- Closes the lower end of a water jacket that keeps a precursor vessel at its temperature.
- Jacket: 304 stainless tube, 76.1 mm outside, 1.6 mm wall, cut square.
- The vessel inside hangs from the top, its underside 21 mm above the jacket's lowest face. It doesn't rest on this part.
- A hose port enters the tube 12 mm above that face.
- Pressure: up to 3 bar from the site's circulator.
- Fluid: −10 to 40 °C. The outside is often wet with condensation.
- The filled jacket is carried by hand and may be stood on a bench.
- The joint to the tube must be leak-tight for good.
- Fifty a year.

This is a flat pressure end, so bending sets its thickness. I use a plain disc of 304, laser-cut from 3 mm sheet and welded to the tube of the same steel.

Over the tube's 36.45 mm inner radius, 3 bar gives 0.75 × 0.3 × 36.45² / 3² = 33 MPa if the wall holds the disc's edge rigidly. A 1.6 mm wall won't quite do that. With the edge free to tilt, the factor is 1.24 and the stress 55 MPa, still far below the steel's yield of about 205. A sheet of 1.5 mm, close to the tube's own wall, would reach 220 MPa in that case and could stay bulged.

The disc is 76.1 mm across, flush with the tube, and lies on its end. The weld then runs round the outside, where it is easy to reach and inspect. A flat face also lets the jacket stand on a bench. Tumbling breaks the edge for the hands that carry it.

The model, in CadQuery:

```python
"""Jacket bottom."""

import cadquery as cq

JACKET_D = 76.1
BOTTOM_T = 3

result = cq.Workplane("XY").circle(JACKET_D / 2).extrude(BOTTOM_T)
```
